- Plate at the operator's end of a log splitter. It shields the hand on the control lever from the carriage and sets both ends of the lever's travel.
- Datum: the cylinder's axis on the rear cover's flat back face; y to the far side, z up.
- Fixing: M6 threads at (-21, 9), (21, 9) and (-21, -25).
- Cap nuts, 18.5 mm across corners, stand out at (±28, 28) and (±28, -45). They must stay free for a spanner.
- Lever: a flat bar 15 mm deep and 4 mm thick, in the plane y = -66. Its pivot is 18 mm inside the face at z = -8. It points rearward and must swing from 40° above level to 15° below.
- A user may press with 100 N, 155 mm from the pivot.
- Outdoors; 30,000 a year.

The lever has to pass through the plate anyway, so the slot's ends can be its stops. An 8 × 41 mm slot at y = -66 gives the full 55°.

The stop sits close to the pivot, so a 100 N push becomes roughly 700 N there. Spread over 2.5 mm of plate and 4 mm of lever that is about 70 MPa, which S235 carries, though the lever's corners touch the round slot end first and will bed in.

The plate is 142 mm wide, offset toward the lever. It rises 66 mm above the axis, then leans 38° back toward the operator for another 60 mm. Five slots cross the bend.

Two 21 mm windows clear the upper nuts, and the lower edge stops at z = -33, above the lower pair. The nuts can be tightened with the guard in place.

All openings are cut with the blank in one stroke. One bend on an 8 mm radius and a powder coat finish it.

The part in CadQuery (millimetres):

```python
"""Guard."""

from math import cos, radians, sin, sqrt, tan
import cadquery as cq


def polar(r, angle):
    return r * cos(radians(angle)), r * sin(radians(angle))


def slope(angle):
    return tan(radians(angle))


BEAM_W = 80
SIDE = BEAM_W / 2
BLOCK_T = 40
STUDS = [(y, z) for z in (28, -45) for y in (-28, 28)]
VALVE_X = -22
VALVE_Z = -8
HUB_END = 28
LEVER_W = 15
LEVER_T = 4
LEVER_RISE = 40
LEVER_SWING = 55
GUARD_T, GUARD_R, GUARD_W, GUARD_LOW, GUARD_KNEE, GUARD_TOP, GUARD_LEAN = 2.5, 8, 142, -33, 66, 60, 38
GUARD_X, GUARD_Y = -BLOCK_T, -27
GUARD_SCREWS, NUT_WINDOW = [(-21, 9), (21, 9), (-21, -25)], 21  # it has screws of its own, and clears the upper stud nuts
SLOTS, SLOT_W, SLOT_PITCH, SLOT_DOWN, SLOT_UP = 5, 8, 23, 21, 41


def lever_slot():
    """Middle (y, z) and length of the guard's slot, whose round ends stop the lever's edges."""
    reach, r = VALVE_X - GUARD_X + GUARD_T, SLOT_W / 2
    crown = r - sqrt(r ** 2 - (LEVER_T / 2) ** 2)
    top, low = (VALVE_Z + reach * slope(a) + s * (LEVER_W / 2 / cos(radians(a)) + crown) for a, s in ((LEVER_RISE, 1), (LEVER_RISE - LEVER_SWING, -1)))
    return (LEVER_T / 2 - SIDE - HUB_END, (top + low) / 2), top - low


GUARD_FOOT_R = 15
GUARD_HOLES = [(6.6, GUARD_SCREWS), (NUT_WINDOW, STUDS[:2])]
GUARD_CORNER = 20

knee = (0, GUARD_Y, GUARD_KNEE)
inner_knee = (-GUARD_T, GUARD_Y, GUARD_KNEE - GUARD_T * slope(GUARD_LEAN / 2))
middle, length = lever_slot()

# bent sheet
tip_x, tip_z = polar(GUARD_TOP, 90 + GUARD_LEAN)
back_x, back_z = polar(GUARD_T, 180 + GUARD_LEAN)
guard = (
    cq.Workplane("XZ", origin=(0, GUARD_Y, 0))
    .polyline([
        (0, GUARD_LOW),
        (0, GUARD_KNEE),
        (tip_x, GUARD_KNEE + tip_z),
        (tip_x + back_x, GUARD_KNEE + tip_z + back_z),
        (inner_knee[0], inner_knee[2]),
        (-GUARD_T, GUARD_LOW),
    ])
    .close()
    .extrude(GUARD_W / 2, both=True)
)
guard = guard.edges(cq.selectors.NearestToPointSelector(knee)).fillet(GUARD_R + GUARD_T)
guard = guard.edges(cq.selectors.NearestToPointSelector(inner_knee)).fillet(GUARD_R)

# rounded corners
guard = guard.faces(">Z").edges("not |Y").fillet(GUARD_CORNER)
guard = guard.faces("<Z").edges("|X").fillet(GUARD_FOOT_R)

# slots across the knee
for angle, reach in ((-90, SLOT_DOWN), (90 + GUARD_LEAN, SLOT_UP)):
    x, z = polar(1, angle)
    slots = (
        cq.Workplane(cq.Plane(origin=knee, xDir=(x, 0, z), normal=(-z, 0, x)))
        .rarray(1, SLOT_PITCH, 1, SLOTS)
        .slot2D(2 * reach, SLOT_W)
        .extrude(GUARD_R / 2, both=True)
    )
    guard = guard.cut(slots)

# lever slot, screw holes and nut windows
guard = guard.cut(cq.Workplane("YZ").center(*middle).slot2D(length, SLOT_W, 90).extrude(-GUARD_T))
for d, places in GUARD_HOLES:
    guard = guard.cut(cq.Workplane("YZ").pushPoints(places).circle(d / 2).extrude(-GUARD_T))

result = guard
```
